When the attendant tests a safety valve, two humps on a forked lever rise under a nut on the spindle and lift it. Please design that nut. Datum: its underside, on the spindle's axis.

The spindle has an M5 × 0.8 thread from −7 to +7 mm. A thin M5 jam nut, 2.5 mm high and 8 mm across flats, goes on top, and the height must be held exactly while it is tightened. The humps touch on both sides of the spindle, from 6.75 to 11 mm out, and their line of contact wanders up to 2.1 mm off centre.

A cap surrounds the nut, with a 27 mm bore and its ceiling at +12 mm. The spindle rises 3.5 mm and may turn, so the nut must work in any position.

Load: 224 N, shared by the humps. Damp, warm air. 2,000 a year.

The spindle may turn, so the nut is round. The farthest point of contact is √(11² + 2.1²) = 11.2 mm from the axis. A 23 mm diameter covers it and leaves 2 mm to the cap.

At 4 mm thick it bends little. With 112 N on each side, 8.9 mm out, the stress across the middle is about 30 MPa, even with the spanner holes on that line. Together with the jam nut, 6.5 mm of M5 thread is engaged, or 1.3 diameters.

A round nut needs something to hold it by. Two holes in the top, 3 mm wide, 2 mm deep and 8 mm from the axis, take a pin spanner. They lie outside the jam nut, so both can be held at once.

Turned from brass bar, then drilled.

CAD program (CadQuery, mm):

```python
"""Lifting nut. Set for the lever's free gap; with its jam nut it takes 1.3 diameters of the spindle's thread."""

import cadquery as cq

SPINDLE_THREAD = (5, 0.8)
LIFT_NUT_D, LIFT_NUT_T = 23, 4
PEG_D, PEG_H, PEG_X = 3, 2, 8  # holes for a pin spanner

nut = (
    cq.Workplane("XY")
    .circle(LIFT_NUT_D / 2)
    .extrude(LIFT_NUT_T)
    .edges("%CIRCLE")
    .chamfer(0.3)
    .faces(">Z")
    .workplane(origin=(0, 0, LIFT_NUT_T))
    .hole(SPINDLE_THREAD[0])
    .faces(">Z")
    .workplane(origin=(0, 0, LIFT_NUT_T))
    .pushPoints([(-PEG_X, 0), (PEG_X, 0)])
    .hole(PEG_D, PEG_H)
)

result = nut
```
